- Clamps a camera plate sideways in its dovetail, by thumb. 20,000 a year.
- Datum: pivot axis and the seat's surface.
- Pivot: a 6 mm sleeve, 7 mm high, under a 12 mm washer.
- Plate: glass-filled nylon; edge 7 mm from the pivot at the seat, leaning away at 60°. Sets vary from 0.45 mm tight to 0.3 mm loose. It must be held down as well as sideways, and freed by a 50° swing.
- Catch: a 1.6 mm plate sliding 3.5 mm along the top, which must never be pinched. Its 7 mm boss goes down to a 19 mm button underneath; its spring is 3.4 mm across and 10.5 mm long.
- Closing spring: 4 mm across, 8 N, 2.8 mm below the seat's surface and 5.9 mm to the side of the pivot.
- Platform: its side stands 3.7 mm from the pivot, away from the plate. A slot in the seat, 4.75 mm wide and 4.2 mm deep, lets the lever reach the closing spring.
- With no plate in, the lever must stop before the spring escapes.

Cam, handle and spring seats come out of one zinc die casting, reamed at the pivot and powder coated.

The cam is a 6.14 mm radius set 1.5 mm off the pivot. It grips 50° before dead centre, which leaves travel for tight and loose sets. There the plate's push acts 1.15 mm off the pivot, and friction acts at 7.1 mm on the cam and 3 mm on the sleeve. It therefore holds itself above a friction of about 0.11, or 0.15 with the tightest set. The cam widens upward at 60° and so hooks over the plate's flank.

The handle is 5 mm thick and 27 mm wide. A hub round the pivot rises to 6.85 mm, and the catch's top is at 6.6 mm. The washer bears on the hub, so the plate's lift never pinches the catch.

A slot lets the catch's boss through, and a pocket holds its spring. Underneath, a 3 mm peg takes the closing spring, and a small lug meets the platform's side when there is no plate.

The model, in CadQuery:

```python
"""Release lever."""

from math import cos, radians, sin, tan

import cadquery as cq

DRAFT = 1
CORE_DRAFT = 2
BLOCK_FRONT = -41
BLOCK_BACK = -20.5
BLOCK_W = 63
BLOCK_MID = (BLOCK_FRONT + BLOCK_BACK) / 2
SEAT_Z = 45
RAIL_X = 26
DOVETAIL = 60
PLATE_W = 46
LEVER_X = -27
LEVER_W = 27
LEVER_T = 5
LEVER_TIP = -25
BUTTON_X = -22
PIVOT_D = 6
PIVOT_L = 7
PIVOT_HUB_D, PIVOT_PLAY = 8, 0.15  # the lever's hub takes the cam's lift to the washer, past the catch
SHUT, STOP_LUG, STOP_LUG_Y = 19, (4, 5, 3), -12  # with no plate, a lug under the lever lands on the platform's side at this angle
LEVER_PEG_R = 6.5
LEVER_PEG_D = 3
LEVER_PEG_TURN = 103
CATCH_BOSS_D = 7
CATCH_TAB_X = -6.4
CATCH_TRAVEL = 3.5
CATCH_SPRING = dict(outer=3.4, fitted_length=10.5)
CAM_THROW, CAM_RESERVE = 1.5, 50  # the cam grips so many degrees before its dead centre
CAM_SQUEEZE = 0.05  # at each edge of the plate
BUTTON_D = 19
BUTTON_RECESS = 0.5


def turned_by(angle, radius):
    return (radius * cos(radians(angle)), radius * sin(radians(angle)), 0)


SEAT = cq.Location((0, 0, 0), (0, 1, 0), -0.6)  # the seat leans by its draft
PIVOT = SEAT * cq.Location((LEVER_X, 0, SEAT_Z))
LEVER_PEG = turned_by(LEVER_PEG_TURN, LEVER_PEG_R)


def revolved(points, origin=(0, 0, 0)):
    """Revolves an outline of (radius, height) points about the vertical through the origin."""
    return cq.Workplane("XZ", origin=origin).polyline(points).close().revolve()


def lean(length, angle=DRAFT):
    return length * tan(radians(angle))


def lever_casting():
    centre = turned_by(-CAM_RESERVE, CAM_THROW)
    cam = RAIL_X - PLATE_W - LEVER_X - centre[0] + 2 * CAM_SQUEEZE
    cam_top = cam + lean(LEVER_T - 0.8, 90 - DOVETAIL)
    hub_top = PIVOT_L - PIVOT_PLAY
    top = cq.Workplane("XY", origin=(0, 0, LEVER_T))

    lever = (
        top.moveTo(3.3, -4.4)
        .lineTo(3.3, 4.4)
        .lineTo(-8, LEVER_W / 2)
        .lineTo(LEVER_TIP, LEVER_W / 2)
        .threePointArc((LEVER_TIP - LEVER_W / 2, 0), (LEVER_TIP, -LEVER_W / 2))
        .lineTo(-8, -LEVER_W / 2)
        .close()
        .extrude(-LEVER_T, taper=CORE_DRAFT)
    )
    lever = lever.union(
        cq.Workplane("XY", origin=(LEVER_TIP + 8, LEVER_W / 2 + 0.5, LEVER_T))
        .slot2D(7, 3.6, 90)
        .extrude(-LEVER_T, taper=CORE_DRAFT)
    )
    # eccentric cam
    lever = lever.union(
        revolved([(0, 0), (cam, 0), (cam_top, LEVER_T - 0.8), (cam_top, LEVER_T), (0, LEVER_T)], centre)
    )
    # thrust hub
    lever = lever.union(
        revolved([(0, LEVER_T), (PIVOT_HUB_D / 2, LEVER_T), (PIVOT_HUB_D / 2 - 0.05, hub_top), (0, hub_top)])
    )
    # takes the closing spring
    lever = lever.union(
        revolved([(0, -3.8), (LEVER_PEG_D / 2 - 0.07, -3.8), (LEVER_PEG_D / 2, 0), (0, 0)], LEVER_PEG)
    )

    # slot for the catch's boss
    lever = lever.cut(
        cq.Workplane("XY", origin=(BUTTON_X - CATCH_TRAVEL / 2, 0, LEVER_T))
        .slot2D(CATCH_BOSS_D + CATCH_TRAVEL, CATCH_BOSS_D + 0.3)
        .extrude(-LEVER_T, taper=-CORE_DRAFT)
    )
    # pocket for the catch's spring and tab
    pocket = CATCH_SPRING["fitted_length"] + 2.3
    lever = lever.cut(
        cq.Workplane("XY", origin=(CATCH_TAB_X + 2.2 - pocket / 2, 0, LEVER_T))
        .rect(pocket, CATCH_SPRING["outer"] + 0.5)
        .extrude(-CATCH_SPRING["outer"] - 0.2, taper=CORE_DRAFT)
    )
    # the button's recess and its tail
    recess = (
        cq.Workplane("XY", origin=(BUTTON_X - CATCH_TRAVEL / 2, 0, 0))
        .slot2D(CATCH_TRAVEL + BUTTON_D + 2, BUTTON_D + 2)
        .extrude(BUTTON_RECESS)
    )
    tail = cq.Workplane("XY", origin=(BUTTON_X + 6.5, -2, 0)).circle(8).extrude(BUTTON_RECESS)
    lever = lever.cut(recess.union(tail))

    # closing stop
    side = lean(STOP_LUG_Y - BLOCK_MID) - BLOCK_W / 2 - PIVOT.toTuple()[0][0]
    lug = cq.Sketch().rect(*STOP_LUG[:2]).vertices().fillet(0.5)
    lever = lever.union(
        cq.Workplane("XY", origin=(0, 0, BUTTON_RECESS))
        .transformed(rotate=(0, 0, -SHUT))
        .transformed(offset=(side, STOP_LUG_Y, 0), rotate=(0, 0, -DRAFT))
        .center(-STOP_LUG[0] / 2, 0)
        .placeSketch(lug)
        .extrude(-BUTTON_RECESS - STOP_LUG[2], taper=DRAFT)
    )
    return lever.cut(cq.Workplane("XY", origin=(LEVER_TIP - 12.2, 0, -0.4)).sphere(0.9))


# reamed pivot hole
result = lever_casting().faces(">Z").workplane(origin=(0, 0, 0)).hole(PIVOT_D + 0.05)
```
